- Six of these carry a vibrating feeder bowl on its base: three seats round the axis, two leaves stacked at each.
- Datum: the midpoint between a seat's two M6 screws, which are 58 mm apart on a line leaning 20° from upright, at radius 85 mm.
- Round washers, 17 mm in diameter, clamp the stack. The seat faces of base and bowl are 35 mm apart along the leaf.
- Room: a wall 13 mm inward of the screw line; the bowl's underside 12 mm beyond the upper screw.
- The bowl swings ±0.2° about its axis, which bends each leaf by ±0.32 mm.
- Bowl and base together act on the leaves like about 1.7 kg. Resonance should lie near 100 Hz; the drive's frequency can be set.
- Runs two shifts a day without breaking.
- 360 a year.

Stiffness and fatigue settle this part. A leaf 20 mm wide and 1.2 mm thick, free over the 41 mm between washers, has 12EI/L³ = 103 N/mm. Six give 620 N/mm, and with 1.7 kg that is 96 Hz. If the seat edges shorten the free length to 35 mm, it rises to about 120 Hz, so the drive is tuned on the machine.

Stress is 3Etδ/L²: 140 MPa over 41 mm and 190 MPa over 35 mm, which is modest for hardened spring steel. One leaf as stiff as the pair would be 1.5 mm thick and stressed a quarter more.

The blank is flat, so it is laser-cut from strip that is already hardened, and no heat treatment can warp it. Tumbling rounds the cut edges, where fatigue cracks would start.

The width leaves 3 mm to the inner wall. The 76 mm length puts 9 mm beyond the centre of each 6.6 mm screw hole.

The model, in CadQuery:

```python
"""Leaf spring."""

import cadquery as cq

CLEARANCE = {2.5: 2.9, 3: 3.4, 4: 4.5, 5: 5.5, 6: 6.6, 8: 9}

LEAF = cq.Vector(20, 76, 1.2)
LEAF_HOLES = (-29, 29)

leaf = (
    cq.Workplane("XY")
    .box(LEAF.x, LEAF.y, LEAF.z, centered=(True, True, False))
    .faces(">Z")
    .workplane(origin=(0, 0, LEAF.z))
    .pushPoints([(0, y) for y in LEAF_HOLES])
    .hole(CLEARANCE[6])
)

result = leaf
```
